Grease must stay in, and dust out, where a gear chamber breaks through the flat top of an aluminium drive housing. The opening is an ellipse, 16 mm wide and 18.5 mm long. Counting along the housing from the ellipse's rear end, the flat begins 1.5 mm behind it and a motor that stands higher than the flat begins at 20.7 mm. The flat is 28 mm wide. Ends of plastic ribs stand 0.96 mm above it and may press on the part when the wheel below is loaded. 1,600 pieces a year are wanted; they come off only for gear repairs.

With 0.96 mm of height there is no room for screw heads, so this is a flat plate bonded to the housing. It is laser cut from 0.76 mm 5052 sheet, which leaves 0.2 mm under the ribs. A metal plate also stands their pressure better than a foil would.

The plate is 22 by 21.7 mm with 2 mm corners. That gives a bonding land of 3 mm on each side of the opening, about 2 mm towards the motor and 1.3 mm at the rear, and it stops 0.3 mm short of the motor. The rear land is the narrowest, because the flat ends there; the adhesive has to be laid with care on that edge.

CAD program (build123d, mm):

```python
"""Gear cover. y runs along the housing towards the motor, and y = 0 lies 1.7 mm ahead of the ellipse's rear end; z = 0 is the bonded face."""

import functools
import math
from build123d import *

MOTOR_FACE = 19
GEAR_COVER_T = 0.76


def rounded(corners):
    """The arcs and lines of a closed outline."""
    ends = []
    for (a, _), (p, r), (b, _) in zip(corners[-1:] + corners, corners, corners[1:] + corners[:1]):
        p = Vector(p)
        u, v = (Vector(a) - p).normalized(), (Vector(b) - p).normalized()
        half = math.radians(u.get_angle(v)) / 2
        ends.append((p + u * (r / math.tan(half)), p + (u + v).normalized() * (r / math.sin(half) - r), p + v * (r / math.tan(half))) if r else (p,))
    edges = []
    for arc, following in zip(ends, ends[1:] + ends[:1]):
        edges += [Edge.make_three_point_arc(*arc)] if len(arc) > 1 else []
        edges.append(Edge.make_line(arc[-1], following[0]))
    return edges


def oblong(u0, u1, v0, v1, r=0):
    return [((u0, v0), r), ((u1, v0), r), ((u1, v1), r), ((u0, v1), r)]


def wire(corners, plane=Plane.XY):
    return Wire(rounded(corners)).moved(plane.location)


def face(corners, plane=Plane.XY):
    return Face(wire(corners, plane))


GEAR_COVER = oblong(-11, 11, -3, MOTOR_FACE - 0.3, 2)


@functools.cache
def make_gear_cover():
    with BuildPart() as cover:
        extrude(face(GEAR_COVER), GEAR_COVER_T)
    return cover.part


result = make_gear_cover()
```
